Under a spraying drone, two cross members, at the front and the rear legs, carry the full tank, 216 N, of which the rear one takes about 135 N. From the middle of each, the load comes down through rubber sleeves 40 mm long centred at ±75 mm, clamps bored 18.2 mm hold a tray with a pump of 6 N at ±46 mm, and the leg clamps have blind 18.2 mm bores that begin at ±102 and end at ±126 mm, with a level M3 cross screw at ±112 mm. Reckon with 2 g in flight and with farm chemicals; the yearly need is 600.

The bores ask for an 18 mm round member, and the load is small. At 2 g the rear member takes 270 N, or 135 N at each sleeve, 27 mm inside its support: 3.6 N m. The pump adds about 0.3 N m. A tube with a 1.5 mm wall has a section modulus of 296 mm³, so the stress is about 13 MPa. A thinner wall would do for bending, but two clamps squeeze this tube and two screws pass through it.

I saw it from drawn 6061-T6 tube, 251 mm long, which leaves 0.5 mm at the bottom of each blind bore. Two 3.4 mm holes are drilled right across in a jig, 224 mm apart. They run level, at mid-height, where bending under the tank's weight stresses the wall least. The screws in them keep the legs from spreading, so friction in the bores isn't relied on. After drilling, the tube is anodised black, since fertiliser and copper sprays pit bare aluminium.

The model, in CadQuery:

```python
"""Cradle tube."""

import cadquery as cq

CLEAR = {2.5: 2.9, 3: 3.4, 4: 4.5, 5: 5.5}
LEG_AT = (140, 133)
CRADLE_D = 18
CRADLE_WALL = 1.5
TEE_FLOOR = 14
TEE_SCREW_X = (17, -28)

screw_x = LEG_AT[0] + TEE_SCREW_X[1]
holes = (
    cq.Workplane("XZ")
    .pushPoints([(-screw_x, 0), (screw_x, 0)])
    .circle(CLEAR[3] / 2)
    .extrude(CRADLE_D, both=True)
)

tube = (
    cq.Workplane("YZ")
    .circle(CRADLE_D / 2)
    .circle(CRADLE_D / 2 - CRADLE_WALL)
    .extrude(LEG_AT[0] - TEE_FLOOR - 0.5, both=True)
    .cut(holes)
)

result = tube
```
